Every wheel fork and guide truck under a pallet shuttle turns about an upright pin in two sealed ball bearings, 72 mm outside and 17 mm wide, and this part holds those bearings to the chassis. The chassis pad above is 92 x 140 mm; from the pin's axis it has M10 threads at ±30, ±48 mm and 8 mm dowels at 0, ±58 mm, the second figure along the pad. The lower bearing's bottom face lies 60 mm below the pad, and a 10 mm ring separates the inner races, which are 47 mm across. A 45 mm lock nut, 11 mm high, sits above the bearings and must be reached before mounting. The wheels push up with as much as 6 kN, 45 mm off the axis. Floors are dry but dusty. Yearly need: 360.

An upward load of 6 kN at 45 mm makes 270 N m. The bearing centres are 27 mm apart, so each bearing presses sideways with about 10 kN. Both seats must therefore be round and in line, which points to one turned piece.

I turn and bore it from a slug of free-cutting steel. The body is 88 mm outside, which leaves 8 mm of wall around the seats. These are 71.98 mm, a light press fit. Between them a 10 mm land, bored to 63 mm, gives each outer ring a 4.5 mm shoulder and clears the inner races. The upper bore runs open to the top, so the lock nut can be tightened on the bench.

The flange is 10 mm thick, turned to 140 mm and then milled to the pad's 92 mm. Its screw holes leave the M10 heads clear of the body. The dowel holes are 8.2 mm. Zinc plating protects the outside; the seats are masked.

The model, in build123d:

```python
"""Swivel housing, upright on the pin's axis: the lower bearing's bottom face is z = 0, the pad's underside z = 60, and y runs along the pad."""

from build123d import *

X, Y, Z = Vector(1, 0, 0), Vector(0, 1, 0), Vector(0, 0, 1)
BOTH = (-1, 1)
EDGE = 0.5  # lead-in on turned corners
CLEAR = {3: 3.4, 4: 4.5, 5: 5.5, 6: 6.6, 8: 9, 10: 11, 12: 13.5, 14: 16, 16: 17.5}
DECK_Z = 360
SKIN = 3
TUBE_H = 100
FRAME_TOP = DECK_Z - SKIN
FRAME_Z = FRAME_TOP - TUBE_H
PLATE, PAD_W, PAD_L = 15, 92, 140
PAD_Z = FRAME_Z - PLATE
B6207 = (35, 47, 72, 17)
GRIP = 0.02  # interference of a bearing's outer ring, N7
SWIVEL_Z = 170
FLANGE_T = 10
SWIVEL_NECK = 2
HOUSING_Z = SWIVEL_Z + FLANGE_T + SWIVEL_NECK
HOUSING_H = PAD_Z - HOUSING_Z
HOUSING_D = 88
HOUSING_BORE = 63
RACE_GAP = 10
HOUSING_BOLTS, HOUSING_DOWELS, DOWEL_SLIP = [(a * 30, b * 48) for a in BOTH for b in BOTH], [(0, b * 58) for b in BOTH], 8.2


def at(x, y, z, way=Z, across=None):
    """A place whose z axis points along way."""
    return Location(Plane((x, y, z), x_dir=across or (Y if abs(way.X) > 0.99 else X), z_dir=way))


def on(z, points):
    return [(x, y, z) for x, y in points]


def block(xs, ys, zs, mode=Mode.ADD):
    with Locations((min(xs), min(ys), min(zs))):
        Box(*(abs(b - a) for a, b in (xs, ys, zs)), align=Align.MIN, mode=mode)


def about(size, middle=0):
    return middle - size / 2, middle + size / 2


def rod(d, z0, z1, mode=Mode.ADD):
    with Locations((0, 0, (z0 + z1) / 2)):
        Cylinder(d / 2, abs(z1 - z0), mode=mode)


def holes(d, depth, points, way=Z):
    """Holes from a face that looks along way."""
    with Locations(*[at(*p, way) for p in points]):
        rod(d, -depth, 0, Mode.SUBTRACT)


def turn_at(points, k):
    """The sine of the left turn that a chain of points takes at its point k."""
    a, b, c = (Vector(points[(k + i) % len(points)]) for i in (-1, 0, 1))
    return (b - a).normalized().cross((c - b).normalized()).Z


def corner(sketch, point):
    return sketch.vertices().sort_by_distance(point)[0]


def half_section(points, edge=EDGE):
    """The half section of a turned piece through (diameter, z) points, anticlockwise, with its square outside corners broken."""
    points = [(d / 2, z) for d, z in points]
    with BuildSketch(Plane.XZ) as section:
        Polygon(*points, align=None)
        if edge:
            chamfer([corner(section, p) for k, p in enumerate(points) if p[0] and turn_at(points, k) > 0.99], edge)
    return section.sketch


seat, low, high = B6207[2] - GRIP, B6207[3], B6207[3] + RACE_GAP
with BuildPart() as housing:
    revolve(half_section([(seat, 0), (HOUSING_D, 0), (HOUSING_D, HOUSING_H - FLANGE_T), (PAD_L, HOUSING_H - FLANGE_T), (PAD_L, HOUSING_H), (seat, HOUSING_H),
                          (seat, high), (HOUSING_BORE, high), (HOUSING_BORE, low), (seat, low)]), Axis.Z)
    block(about(PAD_W), about(PAD_L + 2), (0, HOUSING_H), Mode.INTERSECT)
    holes(CLEAR[10], FLANGE_T, on(HOUSING_H, HOUSING_BOLTS))
    holes(DOWEL_SLIP, FLANGE_T, on(HOUSING_H, HOUSING_DOWELS))

result = housing.part
```
